A robot's controller case has screw points that do not fall on the deck's brick pins. This part joins the two and lets pupils lift the controller off.

Datum: case middle, x rearward, z up from the top of the spacers it rests on; mm.
- Below: four snap pins (body 4.7, collar 5.7, lips 5.5) at x = ±32, y = ±40, through spacers 7.6 across.
- Above: flat case underside at z = 7.8, with recesses 5.2 wide and 1.2 deep at x = ±32, y = ±48.
- Screws 2.2 × 16, heads 4.2 × 1.8, go up through those recesses; their tips should end near z = 19.8.
- Tyres turn below: crown at z = −2.6, x = 13, inner faces at y = ±47.
- A plug 10 × 4.3 on a flat lead must pass between part and case, from the middle out to either side.

A hand may press 50 N on one corner. Needed: 2,000 yearly, for indoor use.

I need eight accurate holes tied into one open frame, which is a simple ABS moulding with no slides.

Each corner has two bosses of 7.9 mm, 8 mm apart and joined by a web: one with a counterbored 4.8 mm brick hole, the other for the case screw. A full 50 N on one corner presses on the ring between the 6 mm counterbore and the spacer's 7.6 mm edge, 17 mm², which is 3 MPa.

The screw heads sit 3.8 mm up inside their bosses. That puts the tips at 19.8 mm and keeps the heads off whatever lies below. Spigots 4.8 mm wide and 1 mm high enter the case's recesses and locate it before the screws go in.

Bars 6 mm high join the corners across the robot. Along the sides the rails are only 3 mm high but 7 mm wide, leaving 4.8 mm under the case for the plug. The flat underside stays 2.6 mm above the tyres.

CAD program (build123d, mm):

```python
"""Carrier frame. The white frame between the brick pins and the controller."""

import math
from build123d import *

DRAFT, BORE_DRAFT = 1, 1.5
UP = (Align.CENTER, Align.CENTER, Align.MIN)
MODULE = 7.8
BRICK_HOLE = 4.8
BRICK_CBORE, BRICK_CBORE_H = 6, 0.9
HUB_SCREWS = [(x, y) for x in (-32, 32) for y in (-48, 48)]
HUB_PINS = [(x, y) for x in (-32, 32) for y in (-40, 40)]
SCREW_CLEAR = 2.6
HEAD_ROOM = 4.8
HEAD_SEAT = 3.8
BAR_W, BAR_H, CARRIER_BOSS, BOSS_LINK = 3, 6, 7.9, 4
RAIL_W, RAIL_H, RAIL_Y = 7, 3, 46  # low, so that a sensor plug passes over them
SPIGOT_D = 4.8
SPIGOT_H = 1


def lean(height, angle=DRAFT):
    return height * math.tan(math.radians(angle))


def tube(d, height, angle=DRAFT, mode=Mode.ADD):
    """A drafted boss that stands on the current places."""
    Cone(d / 2, d / 2 - lean(height, angle), height, align=UP, mode=mode)


def bore(d, depth, angle=BORE_DRAFT):
    """A drafted hole that widens from the current places along their z."""
    Cone(d / 2, d / 2 + lean(depth, angle), depth, align=UP, mode=Mode.SUBTRACT)


def brick_holes(places, far=BRICK_CBORE):
    """Beam holes, one module long, narrowest in the middle and counterbored at both ends, from each place along its z."""
    land = MODULE / 2 - BRICK_CBORE_H
    for turn, wide in ((180, BRICK_CBORE), (0, far)):
        halves = [place * Location((0, 0, MODULE / 2), (turn, 0, 0)) for place in places]
        with Locations(*halves):
            bore(BRICK_HOLE, land)
        with Locations(*[half * Pos(0, 0, land) for half in halves]):
            bore(wide - 2 * lean(BRICK_CBORE_H, BORE_DRAFT), BRICK_CBORE_H)


(x, y), (_, pin_y) = HUB_SCREWS[-1], HUB_PINS[-1]
with BuildPart() as carrier:
    for places, length, width, height in (([(0, RAIL_Y), (0, -RAIL_Y)], 2 * x, RAIL_W, RAIL_H), ([(x, 0), (-x, 0)], BAR_W, 2 * pin_y, BAR_H),
                                          ([(a * x, b * (y + pin_y) / 2) for a in (-1, 1) for b in (-1, 1)], BOSS_LINK, y - pin_y, MODULE)):
        with BuildSketch():
            with Locations(*places):
                Rectangle(length, width)
        extrude(amount=height, taper=DRAFT)
    with Locations(*HUB_SCREWS, *HUB_PINS):
        tube(CARRIER_BOSS, MODULE, DRAFT / 2)
    with Locations(*[(a, b, MODULE) for a, b in HUB_SCREWS]):
        tube(SPIGOT_D, SPIGOT_H, BORE_DRAFT)
    with Locations(*HUB_SCREWS):
        bore(SCREW_CLEAR, MODULE + SPIGOT_H, DRAFT)
        tube(HEAD_ROOM, HEAD_SEAT, mode=Mode.SUBTRACT)
    brick_holes([Pos(*at) for at in HUB_PINS])

result = carrier.part
```
